A motor has to stand in the middle of a vertical water tunnel through an underwater vehicle, and this part holds it. Heights are from the hull's axis.

The tunnel's bore is 82 down to −93. There a step widens it to 95, with four M3 threads on an 89 circle, fore, aft and to each side. A grille closes in from below at −96 and shares those screws.

The motor is 38 in diameter. Its base sits at +28, on four M3 screws on a 24 circle, at 45° to the hull's axis. It pushes 30 N up or down and twists with up to 0.4 N m.

At 45° and −72 a cable plug stands 21 in from the wall, and its lead runs up to the motor. Block as little water as you can. Permanently wet, sea or fresh. 20 a year.

The loads are light and the water matters more, so the motor stands on four thin vanes set edge-on to the flow. At 3 mm thick they cover about 480 of the bore's 5,280 mm², or 9%.

The vanes point fore, aft and sideways. That leaves the 45° quarter free for the plug and its lead. They run nearly the full bore, with 0.3 clearance, up to +5, then slope in to a 38 diameter pedestal, 5 thick, under the motor. Their lower edges rise from −96 near the wall to −60 in the middle.

A 3 mm ring at the foot fills the space between step and grille, so the grille's own screws clamp it and no others are needed.

The ring's bore is 82, like the tunnel's. A bore of 78 would meet the vanes by itself, but its lip would stand 2 into the tunnel all round and cover another 480 mm², which makes 18% with the vanes. So only a tab 10 wide at each vane reaches 2 in, and joins the vane to the ring. Vanes and tabs cover about 535 mm², or 10%.

Printed PA12 makes ring, vanes and pedestal one piece, does not corrode and needs no tooling.

The model, in CadQuery:

```python
"""Motor cross."""

import cadquery as cq

TUNNEL_R = 41
MOUTH_R = 47.5
MOUTH_Z = 96
GRILLE_SCREW_R = 44.5
CROSS_T, CROSS_TOP, PEDESTAL_T = 3, 28, 5
CROSS_TAB_W, CROSS_TAB_IN = 10, 2  # only these tabs reach into the tunnel, to join the vanes to the ring
OUTRUNNER_R = 19
OUTRUNNER_SCREW_R = 12

QUARTERS = (0, 90, 180, 270)

ring = (
    cq.Workplane("XY", origin=(0, 0, -MOUTH_Z))
    .circle(MOUTH_R - 0.25)
    .circle(TUNNEL_R)
    .extrude(CROSS_T)
    .faces(">Z")
    .edges(cq.selectors.RadiusNthSelector(-1))
    .chamfer(0.5)
    .faces(">Z")
    .workplane(origin=(0, 0, 0))
    .polarArray(GRILLE_SCREW_R, 0, 360, 4)
    .hole(3.4)
)

pedestal = (
    cq.Workplane("XY", origin=(0, 0, CROSS_TOP - PEDESTAL_T))
    .circle(OUTRUNNER_R)
    .extrude(PEDESTAL_T)
    .faces(">Z")
    .workplane(origin=(0, 0, 0))
    .polarArray(OUTRUNNER_SCREW_R, 45, 360, 4)
    .hole(3.4)
)

vane = (
    cq.Workplane("XZ")
    .polyline([(0, -60), (TUNNEL_R - 8, -MOUTH_Z), (TUNNEL_R - 0.3, -MOUTH_Z), (TUNNEL_R - 0.3, 5), (OUTRUNNER_R - 1, CROSS_TOP - 1), (0, CROSS_TOP - 1)])
    .close()
    .extrude(CROSS_T / 2, both=True)
)
tab = (
    cq.Workplane("XY")
    .box(CROSS_TAB_IN + 1, CROSS_TAB_W, CROSS_T, centered=(False, True, False))
    .translate((TUNNEL_R - CROSS_TAB_IN, 0, -MOUTH_Z))
)

cross = ring
for a in QUARTERS:
    cross = cross.union(tab.rotate((0, 0, 0), (0, 0, 1), a))
    cross = cross.union(vane.rotate((0, 0, 0), (0, 0, 1), a))
cross = cross.union(pedestal)

result = cross
```
